Two of the four wheels on a crane's trolley run free. Each is fixed to an axle that turns with it inside a closed box beam. Take the wheel's middle as datum.

- Hub: bore 80 mm, 120 mm wide, with a keyway for a 22 × 14 × 100 key. The wheel must not shift sideways or creep.
- Bearings: sealed, 70 × 125 × 38, inner rings about 85 mm across their outside, inner faces 76 mm to each side.
- Closed covers stand 119 mm to each side; the axle must not touch them.
- The axle is pushed through the wheel from one side.
- Wheel load 125 kN at up to 20 rpm.
- 40 a year, for dusty indoor use.

A turning axle under a steady wheel load bends both ways once a revolution, so fatigue at the steps sets the steel: 42CrMo4, quenched and tempered, turned from bar, its seats ground.

Each bearing takes 62.5 kN at 95 mm from the middle. Where the axle enters the hub the moment is 62.5 × 35 = 2.2 kN m, or 44 MPa at 80 mm diameter. The 70 mm journals see 35 MPa at their shoulders.

One collar, 94 mm across and 16 mm long, stops the wheel on one face and a bearing on the other. Beyond it the diameters only step down, so the axle can be pushed through the wheel. The seat is 0.09 mm over the bore for a press fit, and has the keyway.

At its full width the collar would reach over 4 mm past the bearing's inner ring and could rub its seal, so the 4 mm of it next to the bearing are turned down to 80 mm, like the shoulder at the other end. In a sharp inner corner a fatigue crack would start, so each step has a radius of 0.8 mm there, which still clears the 1 mm lead-in of the wheel's bore and the bearings' rounded corners.

The axle is 228 mm long and ends flush with the bearings, 5 mm from each cover. Centre holes in both ends hold it for turning and grinding.

The model, in FreeCAD:

```python
"""Trolley axle."""

import math
import FreeCAD as App
import Part
from FreeCAD import Vector

PRESS, BEARING_FIT = 0.09, 0.02  # on the diameter: a shaft over its hub's bore, a bearing ring's grip
LEAD_IN = 1  # chamfer of shaft ends, shoulders and bores
CORNER_R = 0.8  # in the steps' inner corners, against fatigue; it clears the lead-in of the wheel's bore
SEAL_GAP = 4  # from the bearing to the collar's full width, which would rub the seal
KEYS = {80: (22, 14, 9)}
BOX_WIDTH = 200
BEARING = (70, 125, 38)  # bore, outside, width
DEPTH = 24  # how far the spigot reaches in from the wall's face
WHEEL_WIDTH, BORE, KEY = 120, 80, 100
EX = Vector(1, 0, 0)
EZ = Vector(0, 0, 1)


def turned(profile):
    """A closed outline of (radius, z), revolved about z."""
    points = [Vector(r, 0, z) for r, z in profile]
    face = Part.Face(Part.makePolygon(points + points[:1]))
    return face.revolve(Vector(0, 0, 0), EZ, 360)


def stepped(start, steps):
    """The outside of a shaft as (radius, z), from (diameter, where it ends); every outer corner has a lead-in."""
    points, z = [], start
    for k, (d, end) in enumerate(steps):
        r = d / 2
        drops = [r - steps[j][0] / 2 if 0 <= j < len(steps) else r for j in (k - 1, k + 1)]
        before, after = (LEAD_IN if drop > 1.2 * LEAD_IN else drop for drop in drops)
        points += [(r - before, z), (r, z + before)] if before > 0 else [(r, z)]
        points += [(r, end - after), (r - after, end)] if after > 0 else [(r, end)]
        z = end
    return points


def end_hole(z, way):
    """From the axis out to a shaft's end face at z: a centre hole."""
    return [(0, z - way * 4 / math.tan(math.radians(30))), (4, z)]


def keyway(d, z, length):
    """The round-ended slot for a key in a shaft of diameter d, with its middle at z."""
    width, height, depth = KEYS[d]
    x, r = d / 2 - depth, width / 2
    low, high = z - length / 2 + r, z + length / 2 - r
    a, b = Vector(x, -r, low), Vector(x, -r, high)
    c, e = Vector(x, r, high), Vector(x, r, low)
    outline = Part.Wire([
        Part.LineSegment(a, b).toShape(),
        Part.Arc(b, Vector(x, 0, high + r), c).toShape(),
        Part.LineSegment(c, e).toShape(),
        Part.Arc(e, Vector(x, 0, low - r), a).toShape(),
    ])
    return Part.Face(outline).extrude(EX * height)


d, _, wide = BEARING
inner = BOX_WIDTH / 2 - DEPTH
start = -inner - wide
steps = [(d + BEARING_FIT, -inner), (BORE, SEAL_GAP - inner), (BORE + 14, -WHEEL_WIDTH / 2), (BORE + PRESS, inner), (d + BEARING_FIT, inner + wide)]

part = turned([*end_hole(start, -1), *stepped(start, steps), *end_hole(steps[-1][1], 1)[::-1]])

corners = []
for _, end in steps[:-1]:  # the smallest circle at each step is its inner corner
    circles = [e for e in part.Edges if isinstance(e.Curve, Part.Circle) and abs(e.Curve.Center.z - end) < 0.01]
    corners.append(min(circles, key=lambda e: e.Curve.Radius))
part = part.makeFillet(CORNER_R, corners)

result = part.cut(keyway(BORE, 0, KEY))
Part.show(result)
```
